Body of a small mirror-scanning motor. It aligns the bearings and stator and passes about 7 W to a clamp. Datum: nose face, z rearward; angles from the connector side, seen from behind.

- Clamp: bore Ø17 H7, gripping z = 7.5 to 12.5.
- Front bearing: Ø5, z = 0.8 to 3.3, bonded. A Ø2 shaft passes out in front.
- Steel sleeve: Ø9.78, z = 3.3 to 20.6, bonded.
- Moulded coil former: inside the sleeve from z = 3.5, with a Ø9.6 flange behind it, z = 20.6 to 21.4.
- Rear bearing seat: Ø10.68 x 4.95, front face at z = 21.6; its rim must stand 0.05 proud of the rear face.
- Two 0.13 mm leads and a 1.8 mm wide key leave radially at 30°, at the rear.
- Rear cap: three M1.6 screws on radius 6.8 from 80°, two Ø1 dowels on radius 6.8 at 115° and 295°.
- An identical motor crosses in front: its axis is 7 mm ahead of the nose and 8 mm aside, its nose face 7 mm from this axis.

Make 6,000 a year.

Everything here depends on bores that share an axis, so I turn it from 6061-T6 bar and cut all the bores from the rear in one chucking: 10.7 mm for the seat, 9.8 for the sleeve, 5.02 for the bearing. A 0.8 mm lip in front stops the bearing, with a 4.4 mm hole for the shaft. Aluminium takes the coil heat to the clamp.

The outside is 16.96 mm, a sliding fit in the clamp. It can't run full size to the nose: 7 mm off axis each motor would be √(8.48² − 7²) = 4.8 mm high, and two of them need 9.6 mm where there are 8. The last 3.5 mm therefore taper to Ø10.5.

The body is 26.5 mm long, so the seat's shoulder lies 4.9 mm deep and a 4.95 mm seat stands 0.05 proud. That depth is held to ±0.02.

A notch 2 mm wide and 2 deep at 30° lets out the leads and takes the key. The M1.6 holes are 3.6 deep, with 0.65 mm of wall to the seat's bore.

The part in FreeCAD (millimetres):

```python
"""Housing."""

import math
import FreeCAD as App
import Part
from FreeCAD import Vector

CLAMP_D, CLAMP_PLAY = 17, 0.04  # H7; the anodising of bore and housing takes up half of the play
FIT = 0.02  # play of bonded seats
END_PLAY = 0.2  # keeps the moulded former clear of the housing and of the bearing seat
LEAD_IN, BREAK = 0.3, 0.1
BODY_D, BODY_L, NOSE_D, NOSE_L = CLAMP_D - CLAMP_PLAY, 26.5, 10.5, 3.5
NOSE_HOLE, NOSE_WALL = 4.4, 0.8
STATOR_D = 9.8
LEAD_ANGLE, LEAD_W, LEAD_DEPTH = 30, 2, 2  # the notch for the coil leads
M16 = 1.6
CAP_SCREW_R = 6.8
CAP_SCREW_ANGLE = 80
CAP_SCREW_TAPPED = 3.6
DOWEL_HOLE = 1.05
DOWEL_R = 6.8
DOWEL_ANGLE = 115
DOWEL_DEPTH = 2.3
BEARING_D = 5
BEARING_W = 2.5
FRONT_SEAT_D = BEARING_D + FIT
SEAT_D = 10.7
IRON_L = 17.3
FLANGE_T = 0.8
IRON_Z = NOSE_WALL + BEARING_W
SEAT_Z = IRON_Z + IRON_L + FLANGE_T + END_PLAY


def polar(radius, angle):
    return radius * math.cos(math.radians(angle)), radius * math.sin(math.radians(angle))


def circle_of(radius, angle, count):
    return [polar(radius, angle + k * 360 / count) for k in range(count)]


CAP_SCREWS = circle_of(CAP_SCREW_R, CAP_SCREW_ANGLE, 3)
DOWELS = circle_of(DOWEL_R, DOWEL_ANGLE, 2)

rim, mouth, bore, seat = BODY_D / 2, SEAT_D / 2, STATOR_D / 2, FRONT_SEAT_D / 2
points = [(NOSE_HOLE / 2, 0), (NOSE_D / 2, 0), (rim, NOSE_L), (rim, BODY_L - BREAK), (rim - BREAK, BODY_L),
          (mouth + BREAK, BODY_L), (mouth, BODY_L - LEAD_IN), (mouth, SEAT_Z), (bore + BREAK, SEAT_Z), (bore, SEAT_Z - LEAD_IN),
          (bore, IRON_Z), (seat + LEAD_IN, IRON_Z), (seat, IRON_Z - LEAD_IN), (seat, NOSE_WALL), (NOSE_HOLE / 2, NOSE_WALL)]
profile = Part.makePolygon([Vector(r, 0, z) for r, z in points + points[:1]])
housing = Part.Face(profile).revolve(Vector(0, 0, 0), Vector(0, 0, 1), 360)

notch = Part.makeBox(BODY_D, LEAD_W, LEAD_DEPTH, Vector(0, -LEAD_W / 2, BODY_L - LEAD_DEPTH))
housing = housing.cut(notch.rotated(Vector(0, 0, 0), Vector(0, 0, 1), LEAD_ANGLE))

for x, y in CAP_SCREWS:
    housing = housing.cut(Part.makeCylinder(M16 / 2, CAP_SCREW_TAPPED, Vector(x, y, BODY_L - CAP_SCREW_TAPPED)))
for x, y in DOWELS:
    housing = housing.cut(Part.makeCylinder(DOWEL_HOLE / 2, DOWEL_DEPTH, Vector(x, y, BODY_L - DOWEL_DEPTH)))

result = housing
Part.show(result)
```
